This is the worktop of a pipetting workstation: plate carriers slide over it from the front. 150 a year, under 25 kg.

Datum: mid-width, front beam's axis; x right, y rearward.
- Beams at y 0 and 445 carry 4 mm plastic strips. Their 80 ribs per row, 5 x 70 mm, must stand up through the worktop, centred at y 42 and 403, and be held at 22.5 mm pitch. M4 screws clamp strips and worktop at x ±67.5, ±382.5, ±517.5, ±832.5 on both axes.
- Tip chute: 100 x 150 mm, at (-130, 165).
- Rack lift: platform 136 x 136 mm at (667, 246), between guides 142 mm apart outside. Its top bearing needs M5 threads at (622, 332) and (712, 332).
- Carrier stop: M4 threads at x ±270, ±810, y 499.5.
- Cable bush for a 28 mm hole at (-903, 570).

Room: x ±935, y -60 to 683. Carriers, 35 kg in all, span both beams. Wiped with 70% ethanol.

Everything that slides, drops or rises here is placed by this one plate, so I cut all its openings in one laser set-up. It is 6 mm aluminium, 1,848 x 734 mm, anodised against the ethanol. Before cut-outs it weighs 1,848 x 734 x 6 mm x 2.7 g/cm³ = 22 kg; steel would be 64 kg. The carriers stand over both beams, so the sheet between is spared most of the 35 kg.

Two rows of 80 slots, 5.2 x 70.2 mm, take the ribs with 0.1 mm of play a side. The slots hold the 22.5 mm pitch, whatever the plastic strips do.

The 16 clamping screws are countersunk, because a head above the surface would stop a carrier. The stop's M4 and the bearing's M5 threads go through the full 6 mm.

The chute's opening is 101 x 151 mm, 0.5 mm clear all round. The lift's is 144 mm square, which leaves 4 mm round the platform and 1 mm beside each guide.

The model, in CadQuery:

```python
"""Deck. The origin is mid-width, 285 mm behind the front beam's axis, so y here is the brief's y less 285; the upper face is at z 1000."""

import cadquery as cq

BACK = 400
SKIN = 2
BIN_X = -130
LIFT_X = 667
LIFT_Y = 15
LIFT_SHAFTS = 45
DECK, DECK_THICK, DECK_X = 1000, 6, 924
DECK_Y = (-338, BACK - 4)
BASE_Y = (-285, 160)
TRACK, TRACKS, GUIDE_TRACKS, RIB_Y, RIB_PLAY = 22.5, 80, 20, 42, 0.2
RIB_WIDE, RIB_LONG = 5, 70
CARRIER_BACK = 207
CHUTE_Y, CHUTE, HARNESS = -120, (100, 150), (-903, 285)
SIDES = (-1, 1)
CLEARANCE = {4: 4.5}

GUIDE_X = [(k - 1.5) * GUIDE_TRACKS * TRACK for k in range(4)]
LIFT_HEAD_SCREWS = [(LIFT_X + s * LIFT_SHAFTS, LIFT_Y + 32) for s in SIDES]  # M5
GUIDE_SCREWS = [(x + s * 7 * TRACK, y) for y in BASE_Y for x in GUIDE_X for s in SIDES]  # M4, countersunk
STOP_SCREWS = [(x, CARRIER_BACK + 7.5) for x in (-810, -270, 270, 810)]  # M4
RIBS = [
    ((k - (TRACKS - 1) / 2) * TRACK, y)
    for y in (BASE_Y[0] + RIB_Y, BASE_Y[1] - RIB_Y)
    for k in range(TRACKS)
]

chute_opening = cq.Sketch().rect(CHUTE[0] + 1, CHUTE[1] + 1).vertices().fillet(2 * SKIN)
lift_opening = cq.Sketch().rect(144, 144).vertices().fillet(5)

deck = (
    cq.Workplane("XY", origin=(0, 0, DECK))
    .pushPoints([(0, sum(DECK_Y) / 2)])
    .rect(2 * DECK_X, DECK_Y[1] - DECK_Y[0])
    .extrude(-DECK_THICK)
    .edges("|Z")
    .fillet(5)
)

deck = (
    deck.pushPoints([(BIN_X, CHUTE_Y)])
    .placeSketch(chute_opening)
    .cutThruAll()
    .pushPoints([(LIFT_X, LIFT_Y - 54)])
    .placeSketch(lift_opening)
    .cutThruAll()
    .pushPoints([HARNESS])
    .hole(28)
)

# Two rows of slots, one to a track in each, that the ribs stand in.
deck = deck.pushPoints(RIBS).slot2D(RIB_LONG + RIB_PLAY, RIB_WIDE + RIB_PLAY, 90).cutThruAll()

deck = (
    deck.pushPoints(GUIDE_SCREWS)
    .cskHole(CLEARANCE[4], 2 * 1.12 * 4, 90)
    .pushPoints(STOP_SCREWS)
    .hole(4)
    .pushPoints(LIFT_HEAD_SCREWS)
    .hole(5)
)

result = deck
```
